- Carries one side of a 42 kg electric motor on the floor. 30,000 a year.
- Datum: x from the middle of the housing, positive to the rear; y from the motor's axis, this foot being on the negative side; z up from the floor.
- Floor bolts: 12 mm holes at (-80, -95) and (60, -95), tightened from above.
- Housing: a flat rail at z 44 from y -64.5 to -86, about 190 long, with M8 threads 16 deep at (-27, -78.5) and (27, -78.5). At y -64.5 a lip stands 3 down from the rail.
- Room: the housing's barrel has radius 92 about the axis at z 111.75, and its bottom fins reach out to y -48. Its side fins hang over the floor bolts from z 65 up, so a spanner has to come in from the side. Outwards there is room to y -130.
- Worst load at the front floor bolt: about 1,260 N down or 1,030 N sideways.
- Stands in damp rooms. The motor's height depends on the foot's, within 0.5 mm.

Height and squareness matter most, so sole and top are milled to 44 mm, and the top's inner edge is cut as a shoulder at y -64.5. Pushed against the housing's lip, it lines the foot up over its whole length.

Apart from the holes, the rest stays as cast. At 30,000 a year a die for aluminium A380 pays, and it gives a hollow foot with walls of 4.5 mm. The lower die cores the middle web from below and leaves a 6 mm roof, under which the two M8 heads sit. The web leans inwards towards the top and has a 32 x 17 window.

The bolt pads are 17 mm thick, pocketed from below but solid around each hole. The sole is relieved by 3.5 mm over the middle 92 mm, so the foot stands on its two ends and doesn't rock on a hump between them. On an uneven floor the motor's four pads still need shims.

CAD program (build123d, mm):

```python
"""Right foot."""

from functools import cache
from build123d import *

MIDDLE = 150
DRAFT = 1.5
SHUT_OFF = 3
DIE_STOCK = 0.5
SIDES = (-1, 1)
FOOT_A, FOOT_B, FOOT_C, FOOT_HOLE = 190, 140, 70, 12
FOOT_HOLES = [(x - MIDDLE, -FOOT_A / 2) for x in (FOOT_C, FOOT_C + FOOT_B)]
FOOT_L, FOOT_OUT, FOOT_IN, FOOT_PAD, FOOT_TOP, FOOT_WALL = 188, 109, 63, 17, 44, 4.5
WEB_L, WEB_BASE, WEB_TOP, WEB_ROOF = 82, 101, 89, 6
RELIEF_L, RELIEF_H, HORN = 92, 3.5, (-52, 32)
WINDOW, WINDOW_Z = (32, 17, 7.5), 29
FOOT_SCREWS = ((-27, -78.5), (27, -78.5))
FOOT_CLEAR = 8.4
RAIL_IN = 64.5
RAIL_STEP = 3
CAST_SOLE = Plane.XY.offset(-DIE_STOCK)
WEB_FACE = Plane((0, -WEB_BASE, FOOT_PAD), z_dir=(0, FOOT_TOP - FOOT_PAD, WEB_TOP - WEB_BASE))
UP, DOWN = (Align.CENTER, Align.CENTER, Align.MIN), (Align.CENTER, Align.CENTER, Align.MAX)
CUT = Mode.SUBTRACT


def outline(*corners):
    """A face through corners (u, v) or (u, v, radius)."""
    clockwise = sum(a[0] * b[1] - a[1] * b[0] for a, b in zip(corners, corners[1:] + corners[:1])) < 0
    with BuildSketch() as face:
        Polygon(*[c[:2] for c in (corners[::-1] if clockwise else corners)], align=None)
        for u, v, radius in (c for c in corners if len(c) == 3):
            fillet(face.vertices().sort_by_distance((u, v, 0))[0], radius)
    return face.sketch


@cache
def foot_casting():
    end, web = FOOT_L / 2, WEB_L / 2
    with BuildPart() as foot:
        # end ribs and the back walls of the bolt pockets
        with BuildSketch(CAST_SOLE):
            add(outline((web - 3, -FOOT_IN), (end - 6, -FOOT_IN, 1), (end - 6, -48), (end, -48), (end, -88), (end - 6, -88),
                        (end - 6, -FOOT_IN - 6.5, 8), (web - 3, -FOOT_IN - 6.5)))
        extrude(amount=FOOT_TOP + 2 * DIE_STOCK, taper=DRAFT)
        with BuildSketch(Plane.YZ):
            add(outline((-FOOT_IN, -DIE_STOCK), HORN, (HORN[0] - 0.5, HORN[1] + 2), (-FOOT_IN - 3, FOOT_TOP + 1), (-73, FOOT_TOP + 1),
                        (-85, FOOT_PAD - 1), (-85, -DIE_STOCK)))
        extrude(amount=FOOT_L, mode=Mode.INTERSECT)
        mirror(about=Plane.YZ)
        # the leaning web in the middle
        with BuildPart():
            with BuildSketch(CAST_SOLE):
                add(outline((-web - 1, -FOOT_IN), (-web - 1, -FOOT_OUT + 2), (web + 1, -FOOT_OUT + 2), (web + 1, -FOOT_IN)))
            extrude(amount=FOOT_TOP + 2 * DIE_STOCK, taper=DRAFT)
            split(bisect_by=WEB_FACE)
        with BuildSketch(CAST_SOLE):
            add(outline((0, -FOOT_IN), (0, -FOOT_OUT), (end - 9, -FOOT_OUT, 8), (end, 9 - FOOT_OUT, 8), (end, -FOOT_IN)))
            mirror(about=Plane.YZ)
        extrude(amount=FOOT_PAD + DIE_STOCK, taper=DRAFT)
        add(foot_cores(), mode=CUT)
        add(foot_window(), mode=CUT)
    return foot.part


def foot_cores():
    """What the lower die hollows: the web, the relief between the pads, a pocket in each pad, and the holes."""
    end, inner, outer, relief = FOOT_L / 2 - FOOT_WALL, -FOOT_IN - FOOT_WALL, FOOT_WALL - FOOT_OUT, RELIEF_L / 2
    with BuildPart() as cores:
        with BuildSketch(CAST_SOLE):
            Rectangle(WEB_L + 2 - 2 * FOOT_WALL, 2 * FOOT_OUT)
        extrude(amount=FOOT_TOP - WEB_ROOF + DIE_STOCK, taper=SHUT_OFF)  # the dies shut on these flanks behind the web
        split(bisect_by=WEB_FACE.offset(FOOT_WALL))
        with BuildSketch(Plane.XZ):
            add(outline((-relief - 1, -1), (relief + 1, -1), (relief - 1, RELIEF_H, 2), (1 - relief, RELIEF_H, 2)))
        extrude(amount=2 * FOOT_OUT)
        with BuildSketch(CAST_SOLE) as pockets:
            corners = (WEB_L / 2 + 1, inner), (WEB_L / 2 + 1, outer), (end - 7, outer), (end, outer + 7), (end, inner)
            add([outline(*[(s * x, y) for x, y in corners]) for s in SIDES])
            with Locations([(x, -FOOT_OUT) for x, _ in FOOT_HOLES]):
                Rectangle(FOOT_HOLE + 8, 2 * FOOT_OUT - FOOT_A + FOOT_HOLE + 8, mode=CUT)
            fillet(pockets.vertices(), 3)
        extrude(amount=FOOT_PAD - FOOT_WALL, taper=3)
        with Locations([(x, y, -DIE_STOCK) for x, y in FOOT_HOLES]):
            Cone(FOOT_HOLE / 2 - 0.25, FOOT_HOLE / 2 - 1, FOOT_PAD + DIE_STOCK, align=UP)
    return cores.part


def foot_window():
    with BuildPart() as window:
        with BuildSketch(Plane.XZ.offset(WEB_BASE + 45)):
            with Locations((0, WINDOW_Z)):
                RectangleRounded(WINDOW[0] + 7, WINDOW[1] + 7, WINDOW[2] + 3.5)
        extrude(amount=-65, taper=4)
        split(bisect_by=WEB_FACE.offset(FOOT_WALL), keep=Keep.BOTTOM)
    return window.part


def handed(shape, side):
    return shape.mirror(Plane.XZ) if side > 0 else shape


side = -1

with BuildPart() as foot:
    add(foot_casting())
    Box(2 * FOOT_L, 3 * FOOT_OUT, FOOT_TOP, align=UP, mode=Mode.INTERSECT)
    with Locations(FOOT_HOLES):
        Cylinder(FOOT_HOLE / 2, FOOT_PAD, align=UP, mode=CUT)
    with Locations(*FOOT_SCREWS):
        Hole(FOOT_CLEAR / 2)
    with Locations((0, 0, FOOT_TOP)):
        Box(2 * FOOT_L, 2 * RAIL_IN, RAIL_STEP + 0.5, align=DOWN, mode=CUT)

result = handed(foot.part, side)
```
